In a robot wrist a motor-driven pinion turns a central rod through one spur stage. Design the wheel on the rod.

- Pinion: module 2, 22 teeth, 22 mm wide, 20° pressure angle, hardened; its axis is 88 mm from the rod's.
- Ratio 3:1, reducing.
- Rod: under the wheel it is 20 mm across, with an involute spline of module 1, 18 teeth and 20° pressure angle; past the wheel it steps down to a 15 mm journal.
- Along the rod there are 22.1 mm between a bronze thrust face and a spacer washer 26 mm across. The wheel goes on from the end.
- The housing bore round it is 142 mm.
- Torque on the wheel is 45 N·m continuous and 90 N·m at peak, reversing all day, at up to 1,000 rpm in fluid grease.
- Play here shows at the tool.

One per robot, 300 robots a year.

Three times 22 teeth is 66, and (22 + 66) × 2 ÷ 2 gives the 88 mm centre distance. The tips stand at 136 mm, 3 mm clear of the housing all round.

At 90 N·m the tooth force is 90 ÷ 0.066 = 1.36 kN. Over 22 mm of face that bends a tooth to about 72 MPa. This is modest, but the flanks reverse all day against a hard pinion, so the wheel is 16MnCr5, hobbed and then case-hardened.

A broached spline fits the rod. It bears about 17 MPa with all 18 teeth carrying, and needs no key that could work loose. The bore is 17 mm before broaching, which leaves the 26 mm washer a face to bear on.

The blank is a plain disc 22 mm thick. The thrust face and washer already locate it, so it needs no hub or groove, and one turned shape goes straight to the hob.

CAD program (FreeCAD, mm):

```python
"""A6 wheel."""

import math

import FreeCAD as App
import Part
from FreeCAD import Vector


def polar(radius, angle):
    return Vector(radius * math.cos(math.radians(angle)), radius * math.sin(math.radians(angle)), 0)


def half_gap(gear, r):
    """Half the angle of a gap between involute teeth, at radius r."""
    module, teeth, backlash = gear
    pitch = module * teeth / 2
    involute = lambda r: math.tan(math.acos(BASE_CIRCLE * pitch / r)) - math.acos(BASE_CIRCLE * pitch / r)
    return math.degrees((math.pi * module / 2 + backlash) / (2 * pitch) - involute(pitch) + involute(r))


def spline_teeth(size):
    """An involute spline of module 1, `size` across. It has the flanks and depth of a gear hob, not the 30 degrees of ISO 4156"""
    return 1, size - 2, 0


def spline_bore(size):
    """The corners of a hub's broached spline; a space lies on +x."""
    gear = spline_teeth(size)
    teeth = gear[1]
    flank = [(r, 180 / teeth - half_gap(gear, r)) for r in (size / 2 + rise for rise in (-1.45, -1, -0.5, 0.1))]
    return [polar(r, 360 * k / teeth + side * half) for k in range(teeth) for side in (-1, 1) for r, half in flank[::-side]]


HK2020_BORE = 20
BASE_CIRCLE = math.cos(math.radians(20))
WHEEL = MODULE, TEETH, BACKLASH = 2, 66, 0.12
WIDTH = 22
BROACHED = 3
CHAMFER = 0.5


def turn(outside, inside, width, chamfer):
    """A turned ring with its square edges chamfered."""
    ro, ri, c = outside / 2, inside / 2, chamfer
    profile = [(ri + c, 0), (ro - c, 0), (ro, c), (ro, width - c),
               (ro - c, width), (ri + c, width), (ri, width - c), (ri, c)]
    points = [Vector(r, 0, z) for r, z in profile]
    face = Part.Face(Part.makePolygon(points + points[:1]))
    return face.revolve(Vector(0, 0, 0), Vector(0, 0, 1), 360)


def tooth_gap(gear):
    """The face of an involute gap on +x."""
    module, teeth, _ = gear
    pitch = module * teeth / 2
    base, root, tip = BASE_CIRCLE * pitch, pitch - 1.25 * module, pitch + 1.1 * module
    start = max(base, root)
    radii = [start + (tip - start) * k / 4 for k in range(5)]
    flanks = []
    for side in (1, -1):
        points = [polar(r, side * half_gap(gear, r)) for r in radii]
        curve = Part.BSplineCurve()
        curve.interpolate(points)
        flanks.append((points, curve.toShape()))
    (upper, upper_edge), (lower, lower_edge) = flanks
    peak = Vector(tip + 1, 0, 0)
    return Part.Face(Part.Wire([
        upper_edge,
        Part.makeLine(upper[-1], peak),
        Part.makeLine(peak, lower[-1]),
        lower_edge,
        Part.makeLine(lower[0], upper[0]),
    ]))


def hob(blank, gear, width):
    """Cuts the gaps; a tooth stands on +x."""
    teeth = gear[1]
    gap = tooth_gap(gear).extrude(Vector(0, 0, width))
    return blank.cut([gap.rotated(Vector(0, 0, 0), Vector(0, 0, 1), (k + 0.5) * 360 / teeth) for k in range(teeth)])


def broach_spline(part, size, width):
    points = spline_bore(size)
    return part.cut(Part.Face(Part.makePolygon(points + points[:1])).extrude(Vector(0, 0, width)))


blank = turn(MODULE * (TEETH + 2), HK2020_BORE - BROACHED, WIDTH, CHAMFER)
# half a tooth round, so that the seam of the blank falls in a gap
blank.rotate(Vector(0, 0, 0), Vector(0, 0, 1), 180 / TEETH)

part = hob(blank, WHEEL, WIDTH)
part = broach_spline(part, HK2020_BORE, WIDTH)

result = part
Part.show(result)
```
